A 35 mm steel pin swings slowly in a tilt cylinder's eye under 107 kN, and this replaceable lining keeps the two apart. Its datum is the middle of the eye, which is 52 mm wide and bored 44 mm H7 over the central 41 mm. Beyond that, on each side, a rubber dust seal sits round the lining, with a little play, out to the eye's face. The ears that hold the pin are 53 mm apart. Grease comes through an 8 mm hole at the datum, on one side only, and has to reach the pin all round. The pin needs 0.1 to 0.2 mm of play once everything is in place. Grit gets in now and then. One goes into each cylinder, 500 a year.

Grit and high pressure call for a hard surface, and pressing-in calls for a tough core, so I use case-hardened 16MnCr5, ground inside and out.

The bushing fills the eye's 52 mm. Less the grease pocket and chamfers, 44 mm of length bears: 107 kN/(35 × 44 mm) = 69 MPa. The outside is 44.09 mm h6, which gives 0.05 to 0.09 mm of interference. That closes the bore by 0.03 to 0.06 mm, so I grind it to 35.2 mm to keep the play.

A shallow channel round the outside carries grease from the eye's hole to a 3 mm hole through the wall, even if the two don't line up exactly. Inside, a pocket 6 mm wide spreads it round the pin. Chamfers at both ends lead the bushing into the eye and the pin into the bushing.

CAD program (CadQuery, mm):

```python
"""Eye bushing."""

import cadquery as cq

EYE_PIN = 35
PIN_PLAY = 0.15
EYE_W = 52
EYE_BORE = 44
EYE_FACE = EYE_W / 2
BUSH_D, BUSH_BORE = EYE_BORE + 0.09, EYE_PIN + PIN_PLAY + 0.05  # the press fit closes the bore by 0.03 to 0.06
BUSH_OUT = [(EYE_FACE - 1.5, BUSH_D), (EYE_FACE, BUSH_D - 1)]
BUSH_IN = [(EYE_FACE - 1, BUSH_BORE), (EYE_FACE, BUSH_BORE + 2)]
BUSH_POCKET = (-3, 6, BUSH_BORE - 0.5, BUSH_BORE + 1.5)  # holds grease
BUSH_CHANNEL, BUSH_HOLE = (-2, 4, BUSH_D, BUSH_D - 1.5), 3


def both_ends(outline):
    return [(-x, d) for x, d in outline[::-1]] + outline


def groove(x, width, mouth, floor):
    return (
        cq.Workplane("YZ", origin=(x, 0, 0))
        .circle(max(mouth, floor) / 2)
        .circle(min(mouth, floor) / 2)
        .extrude(width)
    )


outline = both_ends(BUSH_IN) + both_ends(BUSH_OUT)[::-1]

bushing = (
    cq.Workplane("XY")
    .polyline([(x, d / 2) for x, d in outline])
    .close()
    .revolve(360, (0, 0, 0), (1, 0, 0))
    .cut(groove(*BUSH_POCKET))
    .cut(groove(*BUSH_CHANNEL))
    .cut(cq.Workplane("XY").circle(BUSH_HOLE / 2).extrude(-BUSH_D))
)

result = bushing
```
